Squeezing this handle feeds the blade of a duct cutter; pulling it outward releases the blade. In mm from its hinge, with x away from the fixed handle and y toward the jaw, it turns on a 7.96 mm pin in a 16.6 mm wide housing and carries a 4.95 mm pin at (-13.3, -15.8) for an 8.8 mm wide pawl; a 5.2 mm wide catch shares the hinge pin, and its tail must be lifted from 26.5° open, 6 to 9 mm from the axis. A return spring's 0.8 mm hook pulls at (-1.3, 13.6), 4.7 behind the mid-plane, a buffer in front meets the handle at 24°, 11.5 to 18.5 from the hinge, and the housing stops it at -2° and 42.5°. A hand applies 300 N at 165 mm, the pawl answers with 3.4 kN, and 20,000 a year come from dies without side cores.

Lever, pawl housing and stops can be one piece if it is cast, so I choose die-cast A380, powder coated. Its channel opens toward the fixed handle, along the die's pull, and needs no side cores. Four cross ribs stiffen its walls, which are 2.5 mm thick at the back and about 3 mm at the sides.

The grip part is 20 to 21 mm wide, with its draft. The nose narrows to 15.8 mm, 0.4 mm clear of the housing on each side before coating. At the pawl pin each cheek is 5.4 mm thick, so bearing is 3,400 / (2 x 5.4 x 5) = 63 MPa. Both pin holes are drilled and reamed in line after casting.

A slot 6.1 mm wide through the nose takes the catch, and a flat at its back end lifts the catch's tail. The nose's front edge is the closing stop. Two lugs reach 17 mm from the hinge as the outward stop, and the front one rests on the buffer. The rear lug thins to a 2 mm fin, drilled 2 mm for the spring's hook. The roof of the pawl's bay limits the pawl's swing.

The part in FreeCAD (millimetres):

```python
"""Moving handle, drawn at 0°.

The origin is the blade's pivot, not the hinge, which lies at (45.5, -25.5); x and y run as in the brief, z toward the front.
"""

from math import cos, radians, sin, tan
import FreeCAD as App
import Part
from FreeCAD import Vector


def radial(radius, angle, centre=(0, 0)):
    return centre[0] + radius * cos(radians(angle)), centre[1] + radius * sin(radians(angle))


def nose(out, down):
    """A point beside the handle's nose: out from the hinge, square to the nose's front edge, and down along that edge."""
    return radial(down, NOSE_ANGLE + 90, radial(out, NOSE_ANGLE, HINGE))


WALL = 2.5
RIB = 2
POCKET_R = 1.8
ROOT_R = 0.8
HINGE = (45.5, -25.5)
HINGE_D = 8
NOSE_R, NOSE_ANGLE, LUG_R, LUG_ANGLE = 7.4, 136, 17, 104  # the front edge is the closing stop, the lugs the outward one
PAWL_PIN = (32.2, -41.3)
PIN_D = 5.03
LEVER_FRONT = [(-8.8, -230), (-12, -122, 330), (6.4, -57, 40), (16, -38.8, 6), (*nose(NOSE_R, 24), 13), (*nose(NOSE_R, -2.1), 2),
               (*radial(NOSE_R, LUG_ANGLE, HINGE), 1.5), radial(LUG_R, LUG_ANGLE, HINGE)]
NOSE_BACK = [(45.8, -9.9, 1.5), (46.8, -14.8, 2.5), (54.6, -20.2, 5)]
LEVER_BACK = [(54, -29, 10), (41.8, -48.2, 40), (27, -60, 12), (24.7, -70, 20), (24.5, -79.8, 4), (16.8, -85.2, 6), (6.2, -135, 280), (8.8, -228.6, 16)]
LEVER_SIDE = [(-7.6, -270), *LEVER_FRONT[1:], (41, 0), (70, 0), (70, -270)]  # all that lies behind the open side
LEVER_OPEN = [(-40, -230.8), (-40, NOSE_BACK[-1][1]), NOSE_BACK[-1][:2], *LEVER_BACK]  # the back, run out past the open side
NOSE_OPEN = [(10, LEVER_BACK[1][1]), (10, LEVER_FRONT[-1][1]), LEVER_FRONT[-1], *NOSE_BACK, LEVER_BACK[0], LEVER_BACK[1][:2]]
SHOULDER = [(0, -32.9), (60, -38.7)]
LEVER_Z, NOSE_Z, CATCH_SLOT_Z, HEAD_BAY_Z, CHANNEL_Z = 10.1, 7.9, 3.05, 4.7, 6.85  # half widths at the pawl pin
LEVER_DRAFT, CHANNEL_DRAFT, LEVER_R, NOSE_EDGE, LEVER_RIBS = 0.6, 1.3, 2, 0.8, (-68, -105, -142, -180)
BACK_END = [(51.2, -27.6), (54.2, -27.5)]  # the flat that lifts the catch's tail
CATCH_SLOT = [(10, -43), (40.5, -43, 2), (51, -29.6, 4), (*BACK_END[0], 0.3), (72.2, -26.9), (72.2, 0), (10, 0)]
FIN, FIN_FOOT, FIN_T, FIN_HOLE = radial(13.7, 95.5, HINGE), -14.4, 2, 2  # the rear lug's thin tip, for the handle spring
PAWL_EYE = 4.4
PAWL_TOP = 11.6
PAWL_SWING = (-43, 12)
ROOF_ANGLE = PAWL_TOP + PAWL_SWING[0] + 2  # the roof of the handle's head bay is the drive pawl's stop
ROOF = [radial(along, ROOF_ANGLE, radial(PAWL_EYE + 0.25, ROOF_ANGLE + 90, PAWL_PIN)) for along in (-40, 30)]
HANDLE_SPRING_Z = -4.7


def profile(corners):
    """The face inside an outline; a corner's third number is its radius."""
    points = [Vector(*c[:2], 0) for c in corners]
    edges = []
    for i, corner in enumerate(corners):
        point = points[i]
        back = (points[i - 1] - point).normalize()
        ahead = (points[(i + 1) % len(points)] - point).normalize()
        radius = corner[2] if corner[2:] else 0
        half_angle = back.getAngle(ahead) / 2
        start = point + back * (radius / tan(half_angle))
        if i:
            edges.append(Part.makeLine(end, start))
        else:
            first = start
        end = point + ahead * (radius / tan(half_angle))
        if radius:
            middle = point + (back + ahead).normalize() * (radius / sin(half_angle) - radius)
            edges.append(Part.Arc(start, middle, end).toShape())
    edges.append(Part.makeLine(end, first))
    return Part.Face(Part.Wire(edges))


def offset(wire, by, join=0):
    """A wire moved outward by a distance; join 0 rounds the corners, 2 keeps them sharp."""
    return wire.makeOffset2D(by, join).Wires[0]


def eased(pockets):
    """The faces of a sketch with their corners rounded."""
    return [
        Part.Face(offset(offset(face.OuterWire, -POCKET_R), POCKET_R))
        for face in pockets.Faces
    ]


def grown(corners, by):
    return Part.Face(offset(profile(corners).OuterWire, by, 2))


def slab(face, half_width):
    """A face extruded by half_width to each side."""
    return face.translated(Vector(0, 0, -half_width)).extrude(Vector(0, 0, 2 * half_width))


def bar(face, half_width, taper, edge_r, at_x=PAWL_PIN[0]):
    """A face given width: half_width to each side at at_x, narrowing toward +x by taper, with rounded edges."""
    solid = slab(face, half_width)
    top = max(solid.Faces, key=lambda f: f.CenterOfMass.z)
    half = (
        solid.makeFillet(edge_r, top.Edges)
        .rotated(Vector(at_x, 0, half_width / 3), Vector(0, 1, 0), taper)
        .common(Part.makeBox(600, 600, 50, Vector(-300, -300, 0)))
    )
    return half.fuse(half.mirror(Vector(0, 0, 0), Vector(0, 0, 1)))


def region(corners):
    """All that lies inside an outline, through the whole width."""
    return slab(profile(corners), 40)


def fin_reliefs():
    """What is left off the rear lug's tip, outside and inside."""
    fin = (
        Part.makeBox(40, 40, FIN_T, Vector(-20, -20, -FIN_T / 2))
        .rotated(Vector(0, 0, 0), Vector(0, 1, 0), -LEVER_DRAFT)
        .translated(Vector(*FIN, HANDLE_SPRING_Z))
    )
    reliefs = Part.makeBox(30, 20, 12, Vector(FIN[0] - 15, FIN_FOOT, -12)).cut(fin)
    return sorted(reliefs.Solids, key=lambda s: s.CenterOfMass.z)


def lever_outside():
    below = region([(-50, -240), (-50, SHOULDER[0][1]), *SHOULDER, (60, -240)])
    return (
        bar(profile(LEVER_OPEN), LEVER_Z, LEVER_DRAFT, LEVER_R).common(below)
        .fuse(bar(profile(NOSE_OPEN), NOSE_Z, LEVER_DRAFT, NOSE_EDGE).cut(below))
        .cut(fin_reliefs()[0])
    )


def lever_channel():
    ribs = [profile([(-40, y - 0.1), (30, y - RIB), (30, y + RIB), (-40, y + 0.1)]) for y in LEVER_RIBS]
    bays = grown(LEVER_OPEN, -WALL).cut([profile([*ROOF, (70, 0)]), *ribs])
    channel = bar(profile(CATCH_SLOT), CATCH_SLOT_Z, LEVER_DRAFT, 0.5).fuse(fin_reliefs()[1])
    for face in eased(bays):
        half_width = HEAD_BAY_Z if face.CenterOfMass.y > LEVER_RIBS[0] else CHANNEL_Z
        channel = channel.fuse(bar(face, half_width, CHANNEL_DRAFT, ROOT_R))
    return channel


part = lever_outside().common(region(LEVER_SIDE)).cut(lever_channel())
for at, d in ((HINGE, HINGE_D), (PAWL_PIN, PIN_D)):
    part = part.cut(Part.makeCylinder(d / 2, 40, Vector(*at, -20)))
part = part.cut(Part.makeCylinder(FIN_HOLE / 2, 2 * FIN_T, Vector(*FIN, HANDLE_SPRING_Z - FIN_T)))

result = part.removeSplitter()
Part.show(result)
```
